This is the right-hand long side of the deck rim on a small tracked carrier, 200 a year. Measured from its middle and from the vertical plane of its inner face, it takes M10 bolts of the body above at 580 mm ahead, 100 mm behind and 580 mm behind, all 20 mm outboard. Two 40 mm square cross members butt against the inner face, centred 100 mm ahead and 350 mm behind, with their tops level with the deck; the rim's end pieces, 40 mm high, join it in the last 40 mm at each end. The body's base is 1,200 mm long and ends 40 mm outboard of the inner face. It lays 1,475 N evenly along the rail, to be tripled for shocks, and people lift and grab the rim outdoors.

The rail needs a flat seat for the body and an upright face for the cross members, which an angle gives with no forming. I take 40 x 40 x 5, sawn to 1,200 mm, with its leg inside and its flange outward. The leg is as high as the cross members, so they weld on over their full height, and the bolts stay open from below.

The worst place is the front cross member's face, with 480 mm overhanging. At 1.23 N/mm that is 142 Nm; over 1,900 mm³ it makes 75 MPa, and 224 MPa tripled. S235 would have almost nothing left, so it is S355, which welds as easily.

Three 11 mm holes lie in the middle of the flange and leave M10 bolts 1 mm of play for welding error. Their upper mouths and the sawn ends are broken by 0.4 mm, because hands meet them.

CAD program (build123d, mm):

```python
"""Right rail, drawn lying on its top.

z = 0 is the seat for the body, and +Z points down; +X points ahead from the rail's middle, and +Y outboard from its inner face.
"""

from build123d import *

BREAK = 0.4  # chamfer of cut edges that a hand meets
RIM_L = 1200
ANGLE, ANGLE_T = 40, 5
PAYLOAD_HOLE, MID_HOLE_Y = 11, 100


def angle_section():
    """Flange along +Y, upright leg along +Z."""
    with BuildSketch(Plane.YZ) as section:
        Polygon((0, 0), (ANGLE, 0), (ANGLE, ANGLE_T), (ANGLE_T, ANGLE_T), (ANGLE_T, ANGLE), (0, ANGLE), align=None)
    return section.sketch


def side_rail_holes(side):
    return [(y, ANGLE / 2) for y in (-(RIM_L - ANGLE) / 2, side * MID_HOLE_Y, (RIM_L - ANGLE) / 2)]


def make_left_rail():
    with BuildPart() as rail:
        extrude(angle_section(), RIM_L / 2, both=True)
        chamfer(rail.faces().filter_by(Axis.X).edges(), BREAK)
        with Locations([Pos(*at) * Rot(180, 0, 0) for at in side_rail_holes(1)]):
            CounterSinkHole(PAYLOAD_HOLE / 2, PAYLOAD_HOLE / 2 + BREAK, counter_sink_angle=90)
    return rail.part


with BuildPart() as rail:
    add(make_left_rail())
    mirror(about=Plane.YZ, mode=Mode.REPLACE)

result = rail.part
```
